- A hollow pivot: it carries a swivelling vacuum switch and leads the vacuum to it.
- Datum: top of the supporting post, Z up.
- Below: an M5 x 0.8 stud, Z -7 to 0, rising from an 8.5 collar with a 5 x 1 O-ring on its face. Round it the post has a recess, 8.8 wide at the top and 8.6 at the collar.
- Switch case: rests at Z 2.9; bore 7 up to Z 6.8, then 6 from Z 7.6 to 10.2, sealed by a 3.5 x 1.5 O-ring that also brakes the turning.
- A fork holds the case down: prongs 1.2 thick, Z 4.7 to 5.9, 4.0 apart.
- Pull on the switch: up to 10 N. Tightening torque: 0.5 N m.
- Still air inside, no flow to speak of.
- 5,000 a year.

Everything here is round except the grip for a spanner, so I turn it from aluminium and mill two flats.

The lower sleeve, 8.5 mm wide, goes down into the post and seats on the stud's collar. A recess 0.8 mm deep squeezes the O-ring there. Above the post a 9.5 mm collar carries the case at Z 2.9.

For the fork I cut a neck of 3.8 mm diameter, 1.4 mm high. With the 1.5 mm air bore it has 9.6 mm² left: 10 N of pull gives 1 MPa, but I keep tightening torque away from it. The flats, 8 mm apart, are therefore on the collar, level with the thread.

The hub is 6.8 mm in diameter and steps down to 5.8 mm at the O-ring, so the ring reaches its seat without rubbing on the fork's slots. Its groove has a 3.6 mm root.

The model, in OpenSCAD:

```openscad
// Switch flange.

$fn = 96;
eps = 0.01;

SEAT_PLAY = 0.2;
SQUEEZE = 0.8;  // what is left of an O-ring's cord
CORD = 1.5;
FINE_CORD = 1;
GROOVE_W = 2;
DRILL_CONE = tan(31);  // of a 118 degree point
M5_D = 5;
M5_PITCH = 0.8;
M5_CORE = 4.2;
STEM_COLLAR_D = 8.5;
COLLAR_Z = -7;  // the flange seats on the stem's collar, down in the post
STUD_Z = 0;
FLANGE_D = 9.5;
FLANGE_H = 2.9;
FLANGE_GAP = 0.2;
FLANGE_AF = 8;  // spanner flats on the collar, round the thread itself, 0.5 N m
HUB_D = 7;
HUB_H = 10;
NECK_Z = 4.6;
NECK_H = 1.4;
FLANGE_NECK_D = 3.8;
FLANGE_BORE = 1.5;
HUB_SEAT_D = 6;
HUB_CONE_Z = 6.7;
HUB_GROOVE_Z = 7.4;
FLANGE_RING_D = 7.6;
FLANGE_TAP_Z = STUD_Z + 2.75 * M5_PITCH;  // the tap's lead runs out beyond the stud
FLANGE_DRILL_Z = FLANGE_TAP_Z + 1.5 * M5_PITCH;

function reversed(points) = [for (i = [len(points) - 1 : -1 : 0]) points[i]];

// Corners of an O-ring groove in a shaft of diameter d that seals in a bore.
function groove(d, bore, start, cord = CORD, width = GROOVE_W) =
    let (root = bore / 2 - SQUEEZE * cord)
    [[d / 2, start], [root, start], [root, start + width], [d / 2, start + width]];

HUB_FIT_D = HUB_D - SEAT_PLAY;
HUB_TIP_D = HUB_SEAT_D - SEAT_PLAY;
FLANGE_RING_Z = COLLAR_Z + SQUEEZE * FINE_CORD;
NECK_TOP_Z = NECK_Z + NECK_H;

FLANGE_OUT = concat(
    [
        [STEM_COLLAR_D / 2 - 0.1, COLLAR_Z],
        [STEM_COLLAR_D / 2, COLLAR_Z + 0.4],
        [STEM_COLLAR_D / 2, FLANGE_GAP],
        [FLANGE_D / 2, FLANGE_GAP],
        [FLANGE_D / 2, FLANGE_H],
        [HUB_FIT_D / 2, FLANGE_H],
        [HUB_FIT_D / 2, NECK_Z],
        [FLANGE_NECK_D / 2, NECK_Z],
        [FLANGE_NECK_D / 2, NECK_TOP_Z],
        [HUB_FIT_D / 2, NECK_TOP_Z],
        [HUB_FIT_D / 2, HUB_CONE_Z]
    ],
    groove(HUB_TIP_D, HUB_SEAT_D, HUB_GROOVE_Z),
    [
        [HUB_TIP_D / 2, HUB_H - 0.2],
        [HUB_TIP_D / 2 - 0.2, HUB_H]
    ]
);

FLANGE_IN = [
    [FLANGE_RING_D / 2, COLLAR_Z],
    [FLANGE_RING_D / 2, FLANGE_RING_Z],
    [M5_D / 2, FLANGE_RING_Z],
    [M5_D / 2, FLANGE_TAP_Z],
    [M5_CORE / 2, FLANGE_TAP_Z],
    [M5_CORE / 2, FLANGE_DRILL_Z],
    [FLANGE_BORE / 2, FLANGE_DRILL_Z + (M5_CORE - FLANGE_BORE) / 2 * DRILL_CONE],
    [FLANGE_BORE / 2, HUB_H]
];

module flange() {
    difference() {
        rotate_extrude()
            polygon(concat(FLANGE_OUT, reversed(FLANGE_IN)));

        // spanner flats
        for (side = [-1, 1])
            translate([side * (FLANGE_AF + 2) / 2, 0, (FLANGE_H + eps) / 2])
                cube([2, FLANGE_D, FLANGE_H + eps], center = true);
    }
}

flange();
```
